On a laser cutting head the lens sits in a tube with an M30 x 1 outside thread that screws into the flat top of a 44 mm wide housing, and this part locks the tube there by hand once the focus is set. Measured from the housing's top at its reference position, a fixed sleeve of 31 mm bore and 34.5 mm outside diameter, with a 0.5 mm chamfer round the outside of its end, ends 17.8 mm above; the head rises up to 10 mm from there in normal use, and if it overruns, this part must meet the sleeve first, taking up to 500 N from the lift motor. The tube runs up inside the sleeve: at its highest focus setting its top stands 66.1 mm above the housing, and a fixed mirror block lies over it, 78 mm above the housing's top at the reference position. A sensor lead limits the diameter to 60 mm, and 120 are needed a year.

Two jobs set the shape: a lock nut for fingers, and a stop for the head.

The stop fixes the height. At the top of normal travel 17.8 − 10 = 7.8 mm remain between housing and sleeve. At the highest focus setting the tube strikes the mirror block after 78 − 66.1 − 10 = 1.9 mm of overrun, so the ring must be more than 7.8 − 1.9 = 5.9 mm thick to meet the sleeve first. A 5 mm ring would meet it only after 2.8 mm, 0.9 mm too late. The ring is 6.5 mm thick: it stops the head after 1.3 mm, with 0.6 mm left between tube and mirror block, and has six full turns of M30 x 1 thread.

The outside diameter is 40 mm. The ring stays within the 44 mm housing and presents a flat face to the whole end of the sleeve. About 127 mm² touch, so 500 N presses with 4 MPa, which 6061-T6 carries easily, and the load passes straight down into the housing.

The rim is knurled for grip, with 0.5 mm chamfers on its outer edges. Knurl, bore and thread are cut on the bar in one chucking; then the ring is parted off, faced and anodised.

The part in FreeCAD (millimetres):

```python
"""Focus ring. Knurled; it locks the focus tube against the lens chamber."""

import FreeCAD as App
import Part
from FreeCAD import Vector

FOCUS_THREAD = 30
FOCUS_RING = (40, 6.5)  # thick enough to meet the sleeve before the focus tube meets the mirror block


def boss(d, span):
    low, high = sorted(span)
    return Part.makeCylinder(d / 2, high - low, Vector(0, 0, low))


def bore(part, d, span):
    return part.cut(boss(d, span))


part = boss(FOCUS_RING[0], (0, FOCUS_RING[1]))
part = part.makeChamfer(0.5, [e for e in part.Edges if isinstance(e.Curve, Part.Circle)])
part = bore(part, FOCUS_THREAD, (0, FOCUS_RING[1]))

result = part
Part.show(result)
```
